The tool of a lifting arm hangs on a square post. This part is the post's upper end, where the complete tool bolts to the wrist.

- Above is a turned adapter, 115 mm across. It has a locating spigot of 40 mm diameter, 5 mm long, and eight M10 screws from above on a 90 mm circle, which reach 13 mm below the adapter's face.
- Below is the post, a 60 mm square tube with 6 mm walls and 9 mm corner radii. The first screw lies 22.5° from the middle of one of its flats.
- Hanging load: 3.2 kN.
- Bending: up to 1,100 N m from any side, when the mould is off-centre and someone pulls the handle.
- The tool must come back to the same centre after removal.

Forty are needed each year.

The worst screw carries 4 × 1,100 / (8 × 0.09) = 6.1 kN from bending plus 0.4 kN of weight, about 112 MPa in an M10. The flange has to hold eight such threads and a weld, and a laser-cut ring of S355 does that.

It is 15 mm thick. The screws fill 13 mm of that, or 1.3 diameters, which is enough in S355. The 112 mm outside stays just within the adapter and leaves 6 mm of steel outside each thread.

At 22.5° the screws straddle the tube's corners, and 6.6 mm remains between thread and tube wall for the weld.

The 40 mm bore takes the adapter's spigot and centres the tool. Welding would distort the upper face, the bore and the threads, so all are finished afterwards. The ring is cut from 16 mm plate, which leaves 1 mm to face off.

The part in FreeCAD (millimetres):

```python
"""Post flange."""

from math import cos, radians, sin

import FreeCAD as App
import Part
from FreeCAD import Vector

WRIST_SPIGOT = 40
WRIST_PCD = 90
WRIST_SCREWS = 8
POST_FLANGE_D = 112
POST_FLANGE_T = 15


def polar(r, angle):
    return r * cos(radians(angle)), r * sin(radians(angle))


def circle(pcd, count, z, start=0):
    """Places on a bolt circle."""
    return [Vector(*polar(pcd / 2, start + 360 * k / count), z) for k in range(count)]


def drilled(d, depth, place):
    return Part.makeCylinder(d / 2, depth, place, Vector(0, 0, -1))


def annulus(outside, bore, thickness):
    return Part.makeCylinder(outside / 2, thickness).cut(Part.makeCylinder(bore / 2, thickness))


part = annulus(POST_FLANGE_D, WRIST_SPIGOT, POST_FLANGE_T)
part = part.cut([drilled(10, POST_FLANGE_T, place)
                 for place in circle(WRIST_PCD, WRIST_SCREWS, POST_FLANGE_T, start=22.5)])

result = part
Part.show(result)
```
